- The rigid middle of a mecanum wheel's roller. It turns on a fixed pin and carries a soft tyre.
- Datum: the roller's centre, on its axis.
- Pin: steel, 3 mm diameter, longer than the roller, without lubrication.
- Tyre: moulded over this part; 37 mm long, 14.4 mm across in the middle and 10.6 at the ends, whose edges are chamfered by 0.8. It needs at least 2 mm of rubber between the chamfers.
- The wheel's plates have end seats at ±19.3 mm. The core, not the tyre, must touch them.
- Loads: 30 N across the axis, 34 N along it at motor stall.
- Dusty indoor floors.
- 48,000 a year.

At 48,000 a year this is a moulding, and since it runs dry on a steel pin the material is unfilled PA6.

The core is 38 mm long, so it stands 0.5 mm proud of the tyre at each end and takes the thrust, with 0.3 mm of play to each seat. Outside it is a barrel, 7.4 mm across in the middle and 6.2 at the ends. That leaves 3.5 mm of rubber in the middle and 2.3 beside the tyre's chamfers, and the thicker middle keeps the tyre from creeping off endways.

The middle 10 mm of the bore is a land of 3.2 mm. From there the bore opens to 3.46 mm at both ends, which is draft for core pins drawn from either side. With the load in the middle, only the land runs on the pin, and the pressure is 30 / (3 × 10) = 1 MPa. But the floor's contact travels along the roller, to about 16 mm from the middle. Once it is past the land, the core tips by 0.5° and the taper of that half lies on the pin. With the load 3 mm from the bore's end, about 9 mm of the taper bears, and the pressure peaks at 2 × 30 / (3 × 9) = 2.2 MPa. Dry nylon stands about 7. The barrel also narrows both ways from the middle, so the mould parts there without slides.

The part in FreeCAD (millimetres):

```python
"""Roller core."""

import FreeCAD as App
import Part
from FreeCAD import Vector

CORE_L = 38
CORE_END_R = 3.1
CORE_R = 3.7
PIN_D = 3

# a land that runs on the pin, and draft toward both ends
land = PIN_D / 2 + 0.1
bore = Part.makePolygon([
    Vector(CORE_END_R, 0, -CORE_L / 2),
    Vector(land + 0.13, 0, -CORE_L / 2),
    Vector(land, 0, -5),
    Vector(land, 0, 5),
    Vector(land + 0.13, 0, CORE_L / 2),
    Vector(CORE_END_R, 0, CORE_L / 2),
])
barrel = Part.Arc(
    Vector(CORE_END_R, 0, CORE_L / 2),
    Vector(CORE_R, 0, 0),
    Vector(CORE_END_R, 0, -CORE_L / 2),
).toShape()

half = Part.Face(Part.Wire(bore.Edges + [barrel]))
core = half.revolve(Vector(0, 0, 0), Vector(0, 0, 1), 360)

result = core
Part.show(result)
```
